Two copper bars, each 24 mm wide and 4 mm thick, leave a steel case side by side with their centres 35 mm apart. They pass a window 67 mm wide and 12 mm high, centred on the pair, and carry up to 16 V against the earthed panel and each other. The part must keep both bars off the panel while heavy cables tug at them with up to 50 N, and close most of the window against dust. It goes on from outside over the bars' free ends. From the window's centre there is room for 48 mm to either side and 18 mm up and down. Level with that centre, 40 mm to either side, the panel has an M3 nut pressed into its inner face. Each case needs one, so 300 are made a year.

A flat strip of phenolic laminate on the panel's outer face does both jobs. It is 92 x 22 mm, so it covers the window with a margin all round, and 3 mm thick. It is routed to shape, with no tooling to pay for.

Each bar has its own slot, 29 mm wide and 5 mm high with round ends. The straight part is as wide as the bar, so the bar's square corners have 0.5 mm of play above and below. Sideways they have 1.5 mm each way, so at least 2.5 mm remains to the window's edges. Between the slots stands a 6 mm web.

When a cable pulls a bar up or down with 50 N, the 8.5 mm strip beside the slot bends over 29 mm. Taken as a spread load, that is 50 x 29 / 8 / (3 x 8.5² / 6) = 5 MPa, which is low for laminate.

Two 3.4 mm holes, 80 mm apart, lie outside the window.

The part in build123d (millimetres):

```python
"""Terminal guard. Holds both output bars clear of the panel."""

from dataclasses import dataclass
from build123d import *

UP = (0, 0, 1)
DOWN = (0, 0, -1)
RIGHT = (1, 0, 0)
BACK = (0, 1, 0)
STANDING = (Align.CENTER, Align.CENTER, Align.MIN)
G18, G14 = 9.7, 13.2  # pipe threads G1/8 and G1/4, ISO 228
PITCH = {3: 0.5, 4: 0.7, 5: 0.8, 6: 1, 8: 1.25, 10: 1.25, 12: 1, 16: 1, 20: 1.5, 28: 1.5, G18: 0.907, G14: 1.337}
CLEAR = {3: 3.4, 4: 4.5, 5: 5.5, 6: 6.6, 8: 9}  # ISO 273, medium


@dataclass(frozen=True)
class Holes:
    """Like holes: their mouths, the way they go in, diameter and depth. Kind: drilled, tapped, reamed or flat (bottomed)."""

    spots: list
    way: tuple
    d: float
    depth: float
    kind: str = "drilled"
    blind: bool = False
    sink: float = 0

    @property
    def pilot(self):
        return round(self.d - PITCH[self.d], 2)

    @property
    def pilot_depth(self):
        return self.depth + 3 * PITCH[self.d]


def grid(xs, ys, zs):
    return [(x, y, z) for x in xs for y in ys for z in zs]


def pair(half, middle=0):
    return (middle - half, middle + half)


COPPER = 4
BAR_W = 24
PLUS_Y = -35
GUARD_L = 92
GUARD_H = 22
GUARD_T = 3
GUARD_SCREW = 40
BAR_PLAY = 1
GUARD_HOLES = [Holes(grid(pair(GUARD_SCREW), [0], [GUARD_T]), DOWN, CLEAR[3], GUARD_T)]


def seat(spot, way=UP, x=None):
    """A place at spot whose z axis points along way."""
    return Plane(origin=spot, x_dir=x or (BACK if abs(Vector(way).X) > 0.9 else Vector(BACK).cross(Vector(way)) if abs(Vector(way).Y) < 0.9 else RIGHT), z_dir=way).location


def boss(spots, way, d, length, mode=Mode.ADD):
    """Round bosses, or bores, from spots along way."""
    with Locations(*[seat(spot, way) for spot in spots]):
        Cylinder(d / 2, length, align=STANDING, mode=mode)


def drill(table):
    """The holes of a table, with the tap drill's run-on under blind threads and with their countersinks."""
    for holes in table:
        boss(holes.spots, holes.way, holes.d, holes.depth, Mode.SUBTRACT)
        if holes.kind == "tapped" and holes.blind:
            boss(holes.spots, holes.way, holes.pilot, holes.pilot_depth, Mode.SUBTRACT)
        if holes.sink:
            with Locations(*[seat(spot, holes.way) for spot in holes.spots]):
                Cone(holes.sink / 2, 0, holes.sink / 2, align=STANDING, mode=Mode.SUBTRACT)


with BuildPart() as guard:
    with BuildSketch():
        RectangleRounded(GUARD_L, GUARD_H, 3)
        with GridLocations(abs(PLUS_Y), 0, 2, 1):
            SlotCenterToCenter(BAR_W, COPPER + BAR_PLAY, mode=Mode.SUBTRACT)
    extrude(amount=GUARD_T)
    drill(GUARD_HOLES)

result = guard.part
```
